One tray should carry a delivery robot's electrics, wired on a bench and lowered in. 20 a year.

Datum: its underside, the robot's centre line, y toward the tail, in mm.
- It rests on M6 threads at x ±110, y −300, −80, 118 and 275. The cargo tub's posts, 30 kg in all, stand on the first three pairs.
- Six M6 body screws pass through at (±252, −339), (±245, 108), (±215, 380). Each comes up out of a frame bar, 25 mm wide along y, on which the underside also rests.
- Nineteen units, 4 kg, with 40 M4 screws placed by the wiring layout. One is a braking resistor that sheds up to 310 W.
- A circuit board on four posts, 110 × 70, about (0, −60).
- Eight M20 motor sockets at x ±157, y −278, −122, 182, 338.
- A scanner hangs at (0, −285): three M4 on a 48 circle.
- Bushes for 20 mm holes: cables at (−55, 20), (25, 20), (±82, 258), (0, −285); drain at (−60, −298).
- Isolator, stop button and charge socket face the tail at y 330, 35.5 up, x −45, 25 and 85.

Room: x ±285, narrowing to ±260 at the tail; y −420 to 405. The bay is damp.

The posts stand right over the threads, so the tub's load goes straight through the deck. The body's load does the same, into the bars at its screws. What is left is 4 kg of units and the resistor's heat. I use 3 mm aluminium 5052: it folds without cracking, spreads the heat and is light. It is laser cut and anodised.

The three operating parts need an upright face at the tail. I fold it up from the same sheet, 244 mm wide and 64.5 high, with a 4 mm inside radius. Slots 6 mm wide beside the fold keep it from tearing the flat part.

To each side of this panel an arm runs on to y 394 and takes the rear body screws. The middle stays short, so that hands reach the panel.

The units' screws go into 40 clinch nuts pressed in from below. Nobody then has to hold a nut under the deck, and each unit unscrews from above.

The part in CadQuery (millimetres):

```python
"""Deck."""

import math
import cadquery as cq

# A doubly curved face of the body: its outermost point, the way it looks, and its radius across.
FLANK = ((307, -250, 320), (1, 0, 0), 9600)
TAIL = ((0, 433, 280), (0, 1, 0), 3000)
FRONT_AXLE = -200
REAR_AXLE = 260
SHEET = 3
RAIL_H = 40
RAIL_X, RAIL_Z = 110, 230
RAIL_TOP = RAIL_Z + RAIL_H / 2
RIVET_NUT_HEAD = 1.5
DECK_BEND_R = 4
BATTERY_WAYS = ((-55, 20), (25, 20))
DECK_Z = RAIL_TOP + RIVET_NUT_HEAD
DECK_EDGE = [(264, -362), (264, 130), (246, 300), (238, 394), (195, 394), (180, 358), (128, 358), (128, 318)]
PANEL_HALF, PANEL_Y, PANEL_TOP, PANEL_HOLE_Z, M20_HOLE = 122, 330, 316, 287, 20.2
PANEL_HOLES = {"isolator": (-45, 22.3), "stop": (25, 22.3), "socket": (85, M20_HOLE)}
SPACER_Y = (-300, -80, 118)
DECK_SCREW_Y = 275
TUB_DRAIN = (-60, -298)
SIDE_MOUNT_Y, TAIL_MOUNT_X, SIDE_MOUNT_REACH, TAIL_MOUNT_REACH = (-340, 110), 218, 55, 45
GROMMET_HOLE = 20
MOTOR_WAY_X = 157
MOTOR_WAY_Y = 78
SCANNER_Y = -285
SCANNER_CIRCLE = 48
BOARD_AT = (0, -60)
BOARD_HOLES = (110, 70)
SERVO_DRIVE_X = 165
SERVO_DRIVE = (70, 106, 35, 50, 90)
COMPUTER, COMPUTER_AT = (150, 110, 48, 120, 80), (0, -172)
ROUTER, ROUTER_AT = (74, 83, 25, 56, 64), (-185, -45)
SAFETY_RELAY, SAFETY_RELAY_AT = (70, 90, 30, 54, 72), (-185, 52)
CONVERTER, CONVERTER_AT = (74, 74, 32, 58, 58), (185, -35)
IMU, IMU_AT = (40, 40, 18, 28, 28), (185, 70)
FUSE_HOLDER, FUSE_HOLDER_AT = (26, 70, 30, 0, 50), (-55, 85)
CONTACTOR, CONTACTOR_AT = (50, 44, 48, 36, 0), (-20, 183)
BUS_BLOCK, BUS_BLOCK_AT = (110, 30, 32, 90, 0), (25, 115)
SHELL_PLUG, SHELL_PLUG_AT = (70, 40, 36, 54, 0), (175, -318)
FUSE_BOX, FUSE_BOX_AT = (50, 40, 46, 36, 0), (222, 145)
LOGIC_FUSES, LOGIC_FUSES_AT = (26, 50, 30, 0, 36), (33, 200)
PRECHARGER, PRECHARGER_AT = (32, 60, 28, 0, 46), (46, 58)
CHARGE_DIODE, DOCK_DIODE_AT, SOCKET_DIODE_AT = (50, 22, 24, 36, 0), (160, 133), (160, 157)
CHOPPER, CHOPPER_AT = (110, 44, 36, 94, 0), (-195, 146)
CLINCH_HOLE = 5.4
CLEAR = {3: 3.4, 4: 4.5, 5: 5.5, 6: 6.6}
SIDES = (1, -1)


def polar(r, degrees):
    return r * math.cos(math.radians(degrees)), r * math.sin(math.radians(degrees))


def ring_of(diameter, count, start=0):
    return [polar(diameter / 2, start + 360 * k / count) for k in range(count)]


def corners(a, b):
    """The corners of a rectangle a by b about the origin; two points if one side is 0."""
    return list(dict.fromkeys((x * a / 2, y * b / 2) for x in SIDES for y in SIDES))


def other_side(panel):
    (x, y, z), _, across = panel
    return (-x, y, z), (-1, 0, 0), across


def station(panel, offset):
    """A place on the floor under a wall's crest line, offset along the wall; its x looks out."""
    crest, out, across = panel
    centre = cq.Vector(crest[0], crest[1], 0) - cq.Vector(*out) * across
    turn = cq.Location((0, 0, 0), (0, 0, 1), math.degrees(math.asin(offset / across)))
    return cq.Location(cq.Plane(centre, out, (0, 0, 1))) * turn * cq.Location((across, 0, 0))


SIDE_STATIONS = [station(panel, s * (y - panel[0][1])) for s, panel in zip(SIDES, (FLANK, other_side(FLANK))) for y in SIDE_MOUNT_Y]
TAIL_STATIONS = [station(TAIL, -s * TAIL_MOUNT_X) for s in SIDES]
MOUNT_BOSSES = [at * cq.Location((-SIDE_MOUNT_REACH, 0, 0)) for at in SIDE_STATIONS] + [at * cq.Location((-TAIL_MOUNT_REACH, 0, 0)) for at in TAIL_STATIONS]
SPACERS = [(s * RAIL_X, y) for s in SIDES for y in SPACER_Y]
DECK_SCREWS = [(s * RAIL_X, DECK_SCREW_Y) for s in SIDES]
SCANNER_SCREWS = ring_of(SCANNER_CIRCLE, 3, 90)


def unit_holes(unit):
    """A computer takes four screws, the smaller units two across their corners."""
    holes = corners(*unit[3:])
    return holes if unit is COMPUTER else [holes[0], holes[-1]]


WHEELS = {"front left": (1, FRONT_AXLE), "front right": (-1, FRONT_AXLE), "rear left": (1, REAR_AXLE), "rear right": (-1, REAR_AXLE)}
DRIVE_PLACES = [(s * SERVO_DRIVE_X, y) for s, y in WHEELS.values()]
DECK_UNITS = {"Computer": (COMPUTER, COMPUTER_AT), "Router": (ROUTER, ROUTER_AT), "Safety relay": (SAFETY_RELAY, SAFETY_RELAY_AT), "Converter": (CONVERTER, CONVERTER_AT), "Inertial unit": (IMU, IMU_AT),
              "Fuse holder": (FUSE_HOLDER, FUSE_HOLDER_AT), "Contactor": (CONTACTOR, CONTACTOR_AT), "Bus block": (BUS_BLOCK, BUS_BLOCK_AT), "Shell plug": (SHELL_PLUG, SHELL_PLUG_AT),
              "Fuse box": (FUSE_BOX, FUSE_BOX_AT), "Dock diode": (CHARGE_DIODE, DOCK_DIODE_AT), "Charge diode": (CHARGE_DIODE, SOCKET_DIODE_AT), "Brake chopper": (CHOPPER, CHOPPER_AT),
              "Logic fuse box": (LOGIC_FUSES, LOGIC_FUSES_AT), "Precharger": (PRECHARGER, PRECHARGER_AT)}
UNIT_SCREWS = [(x + dx, y + dy) for unit, (x, y) in [*((SERVO_DRIVE, at) for at in DRIVE_PLACES), *DECK_UNITS.values()] for dx, dy in unit_holes(unit)]
CHARGE_WAY, CAMERA_WAY = ((s * 82, 258) for s in SIDES)
MOTOR_WAYS = [(s * MOTOR_WAY_X, y + dy * MOTOR_WAY_Y) for s, y in WHEELS.values() for dy in SIDES]
GROMMETS = [*BATTERY_WAYS, CHARGE_WAY, CAMERA_WAY, (0, SCANNER_Y), TUB_DRAIN]
BOARD_POSTS = [(BOARD_AT[0] + x, BOARD_AT[1] + y) for x, y in corners(*BOARD_HOLES)]
STANDOFF_HOLE = 4.2


def deck_outline():
    """The deck's flat part with its holes, up to where the tail panel bends."""
    notch_y = DECK_EDGE[-1][1]
    half = [*DECK_EDGE, (PANEL_HALF, notch_y), (PANEL_HALF, PANEL_Y - SHEET - DECK_BEND_R)]
    plate = cq.Workplane("XY").polyline([*half, *[(-x, y) for x, y in half[::-1]]]).close().extrude(SHEET)
    plate = plate.edges("|Z").filter(lambda e: abs(e.Center().x) > PANEL_HALF + 1 and abs(e.Center().y - notch_y) > 0.01).fillet(10)
    plate = plate.edges("|Z").filter(lambda e: abs(e.Center().y - notch_y) < 0.01).fillet(2)
    bosses = [at.toTuple()[0][:2] for at in MOUNT_BOSSES]
    scanner = [(x, SCANNER_Y + y) for x, y in SCANNER_SCREWS]
    for places, d in ((SPACERS + DECK_SCREWS + bosses, CLEAR[6]), (scanner, CLEAR[4]), (UNIT_SCREWS, CLINCH_HOLE), (GROMMETS, GROMMET_HOLE), (MOTOR_WAYS, M20_HOLE), (BOARD_POSTS, STANDOFF_HOLE)):
        plate = plate.cut(cq.Workplane("XY").pushPoints(places).circle(d / 2).extrude(SHEET))
    return plate


bend_y, bend_z = PANEL_Y - SHEET - DECK_BEND_R, SHEET + DECK_BEND_R
tail_panel = (
    cq.Workplane("YZ")
    .moveTo(PANEL_Y - 15, 0)
    .lineTo(bend_y, 0)
    .tangentArcPoint((PANEL_Y, bend_z), relative=False)
    .lineTo(PANEL_Y, PANEL_TOP - DECK_Z)
    .lineTo(PANEL_Y - SHEET, PANEL_TOP - DECK_Z)
    .lineTo(PANEL_Y - SHEET, bend_z)
    .tangentArcPoint((bend_y, SHEET), relative=False)
    .lineTo(PANEL_Y - 15, SHEET)
    .close()
    .extrude(PANEL_HALF, both=True)
)

deck = deck_outline().union(tail_panel)
for x, d in PANEL_HOLES.values():
    deck = deck.cut(cq.Workplane("XZ", origin=(x, PANEL_Y, PANEL_HOLE_Z - DECK_Z)).circle(d / 2).extrude(2 * SHEET))

result = deck
```
